A key turns a cam lock half a turn, and this part turns that into 18 mm of straight travel for a locking bar. 6,000 a year.

Datum: the lock's axis and the front face of the tube it sits in. The lock ends in a 7 mm square spigot, from 32 to 36 mm back, tapped M4. The tube's rear wall, 58 to 60 mm back, has a 25 mm hole on the axis, 24.84 mm after painting. The bar is 4 mm thick, 80 to 84 mm back, and has a cross slot 7.7 mm high and 27.7 mm long.

Around the axis there is 19 mm of room behind the tube. The part goes in from behind. The bar weighs about 8 N, but if it jams the slot can push back with 130 N. The spigot should not carry that side load alone.

Travel of 18 mm in half a turn needs a pin 9 mm off the axis. The pin is 7.5 mm at its root, with slight taper, and runs 2 mm past the bar. At 130 N and 17 mm from the web, it sees 2,210 / 41.4 = 53 MPa, which die-cast zinc carries easily.

The spigot is small and far from the pin, so a hollow journal, 24.6 mm in diameter, runs in the tube's 25 mm hole and shares the side load. A 30 mm web, 3 mm thick, joins the journal to the pin. The bar pushes 23 mm behind the tube's rear wall and the spigot sits 25 mm in front of it, so at 130 N the journal bears 130 × 48 / 25 = 250 N and the spigot 120 N the other way. Without the journal, the spigot would also have to resist 130 × 48 = 6,240 N mm of tilt.

From the web a 15 mm hub reaches forward to the spigot. Its square socket narrows from 7.5 to about 7.1 mm, so it starts easily and ends with little play. An M4 screw, sunk in the hub's bore, holds it on.

Hub, journal and pin all draw along one axis with draft, so the die needs no slide. Tumbling removes the flash.

The part in CadQuery (millimetres):

```python
"""Lock crank. Takes the place of the lock's cam: a hub on the spigot, a journal in the tube's rear wall, a web on z = 0 and the pin.

The lock's axis is the z axis, which points back; z = 0 lies 62 mm behind the tube's front face.
"""

import cadquery as cq

TUBE_DEPTH = 60
M4_CLEAR = 4.5
DRAFT = 1
BARREL_L = 30
SPIGOT = 7
SPIGOT_END = BARREL_L + 6
BEARING_D = 25  # the hole in the tube's rear wall, before painting; it carries the crank
THROW, PIN_D, WEB_D, CRANK_T, CRANK_Y = 9, 7.5, 30, 3, TUBE_DEPTH + 2
JOURNAL_D, JOURNAL_L, JOURNAL_T = BEARING_D - 0.4, 7, 1.8
HUB_D, HUB_BORE, SOCKET_L, CRANK_R = 15, 9, 3.5, 0.5
HUB_L = CRANK_Y - SPIGOT_END + SOCKET_L
BAR_T = 4
BAR_Y = 80
OVERRUN = 2  # the pin runs this far past the bar
PIN_L = BAR_Y + BAR_T + OVERRUN - CRANK_Y - CRANK_T

skirt, hub = JOURNAL_D / 2, HUB_D / 2

# hub, journal and web in one profile
body = (
    cq.Workplane("XZ")
    .polyline([
        (0, -HUB_L),
        (hub - 0.5, -HUB_L),
        (hub, 0),
        (skirt - JOURNAL_T - 0.3, 0),
        (skirt - JOURNAL_T, -JOURNAL_L),
        (skirt - 0.1, -JOURNAL_L),
        (skirt, 0),
        (WEB_D / 2, 0),
        (WEB_D / 2 - 0.05, CRANK_T),
        (0, CRANK_T),
    ])
    .close()
    .revolve(360, (0, 0), (0, 1))
)
pin = (
    cq.Workplane("XZ", origin=(0, -THROW, CRANK_T))
    .polyline([(0, 0), (PIN_D / 2, 0), (PIN_D / 2 - 0.25, PIN_L), (0, PIN_L)])
    .close()
    .revolve(360, (0, 0), (0, 1))
)
crank = (
    body.union(pin)
    .edges("%CIRCLE")
    .filter(lambda e: e.Center().z > -0.1 and e.radius() < skirt + 0.1)
    .fillet(CRANK_R)
)

bore = (
    cq.Workplane("XZ", origin=(0, 0, CRANK_T))
    .polyline([
        (0, 0),
        (HUB_BORE / 2, 0),
        (HUB_BORE / 2 - 0.5, SOCKET_L - HUB_L),
        (0, SOCKET_L - HUB_L),
    ])
    .close()
    .revolve(360, (0, 0), (0, 1))
)
socket = (
    cq.Workplane("XY", origin=(0, 0, -HUB_L))
    .sketch()
    .rect(SPIGOT + 0.5, SPIGOT + 0.5)
    .vertices()
    .fillet(1)
    .finalize()
    .extrude(SOCKET_L, taper=3 * DRAFT)
)
screw = cq.Workplane("XY", origin=(0, 0, -HUB_L)).circle(M4_CLEAR / 2).extrude(HUB_L)

result = crank.cut(bore).cut(socket).cut(screw)
```
